Where a 6.3 mm encoder lead leaves a servo motor, something must seal it against water jets and keep a 50 N pull off its wires, at up to 90 °C. The lead rises forward at 45° through a sloping wall 1.5 mm thick of a plastic cap; measured from the cap's front face and lower rim, its axis crosses the wall's outer side 3.9 mm back and 4.9 mm up. The wall has a slot 8.3 mm wide at the lead, widening by 2° a side down to its open bottom, so that the cap can be lowered over a connected lead. Inside, two ribs 8.6 mm apart stand 7.4 mm back, the roof is 7.3 mm up, and a 3 mm wide gasket strip runs below the front edge. We fit 5,000 a year.

I mould TPU straight onto the jacket: a soft part that is one with the lead leaves no path for water along it.

A neck 8.6 mm wide fills the 8.3 mm slot, squeezed by 0.15 mm a side. It widens with the slot and runs down to the rim, so the gasket strip closes it from below. Behind the wall lies a wedge 11.6 mm wide, with a 45° front that follows the wall and an upright back that meets the ribs. Pull goes into the wall, push into the ribs, and the flat sides of the neck resist twist. About 32 mm² of the wedge bears on the wall, so 50 N presses with 1.6 MPa, which TPU stands; the bond to the jacket has to be tested.

Outside, a boot 4.5 mm long tapers from 8.6 to 7.8 mm, so the lead does not bend sharply at the wall.

The model, in FreeCAD:

```python
"""Encoder grip.

z = 0 is the cap's lower rim, and y = 0 the middle of its length, 8.5 mm behind its front face; the lead leaves upward and toward -y.
"""

import math
import FreeCAD as App
import Part
from FreeCAD import Vector

LEAD_IN = 0.3  # taken off the block's height, which the 45° cut then brings down to 6.3
OUTLET_WALL = 1.5
OUTLET_DRAFT = 2
POCKET_W = 4.8
POCKET_WALL = 1.2
POWER_H = 11.8
SIGNAL_Y = 148.5
SIGNAL_L = 17
SIGNAL_RISE, SIGNAL_LEAD_Z, SIGNAL_LIP = 45, 4.9, 1
SIGNAL_SCREW_X = 9.2
SIGNAL_SCREW_Y = 151
LEAD_D, BOOT_D, BOOT_TIP_D, BOOT_L = 6.3, 8.6, 7.8, 4.5
GRIP_W = 11.6
SIGNAL_SCREWS = [(side * SIGNAL_SCREW_X, SIGNAL_SCREW_Y - SIGNAL_Y) for side in (-1, 1)]
SIGNAL_MOUTH = App.Placement(
    Vector(0, (SIGNAL_LEAD_Z - SIGNAL_LIP) * math.tan(math.radians(SIGNAL_RISE)) - SIGNAL_L / 2, SIGNAL_LEAD_Z),
    App.Rotation(Vector(1, 0, 0), 90 - SIGNAL_RISE),
)


def lead_slot(mouth, width):
    """The neck, which fills the slot in the sloping wall down to the rim and reaches 0.4 into the wedge."""
    wider = POWER_H * math.tan(math.radians(OUTLET_DRAFT))
    arc = Part.Arc(Vector(width / 2, 0, 0), Vector(0, width / 2, 0), Vector(-width / 2, 0, 0)).toShape()
    sides = Part.makePolygon([
        Vector(-width / 2, 0, 0),
        Vector(-width / 2 - wider, -POWER_H, 0),
        Vector(width / 2 + wider, -POWER_H, 0),
        Vector(width / 2, 0, 0),
    ])
    profile = Part.Face(Part.Wire([arc] + sides.Edges))
    slot = profile.extrude(Vector(0, 0, -OUTLET_WALL - 0.4)).transformed(mouth.toMatrix())
    # Keep what lies above the rim and behind the cap's front face
    cap = Part.makeBox(2 * POWER_H, SIGNAL_L, POWER_H, Vector(-POWER_H, -SIGNAL_L / 2, 0))
    return slot.common(cap)


def grip_back(screws):
    """The grip reaches back to two ribs, which carry on the front walls of the screw pockets."""
    return screws[0][1] - POCKET_W / 2 - POCKET_WALL


length = SIGNAL_L
screws = SIGNAL_SCREWS
mouth = SIGNAL_MOUTH

# Wedge under the sloping wall
block = Part.makeBox(GRIP_W, length, POWER_H - OUTLET_WALL - LEAD_IN, Vector(-GRIP_W / 2, grip_back(screws) - length, 0))
above = Part.makeBox(2 * length, 2 * length, 2 * length, Vector(-length, -length, -OUTLET_WALL))
wedge = block.cut(above.transformed(mouth.toMatrix()))

# Neck and boot, with the lead's bore through everything
boot = Part.makeCone(BOOT_D / 2, BOOT_TIP_D / 2, BOOT_L).transformed(mouth.toMatrix())
bore = Part.makeCylinder(LEAD_D / 2, 2 * length, Vector(0, 0, -length)).transformed(mouth.toMatrix())
grip = wedge.fuse(lead_slot(mouth, BOOT_D)).removeSplitter()
grip = grip.fuse(boot).removeSplitter()
grip = grip.cut(bore).removeSplitter()

result = grip
Part.show(result)
```
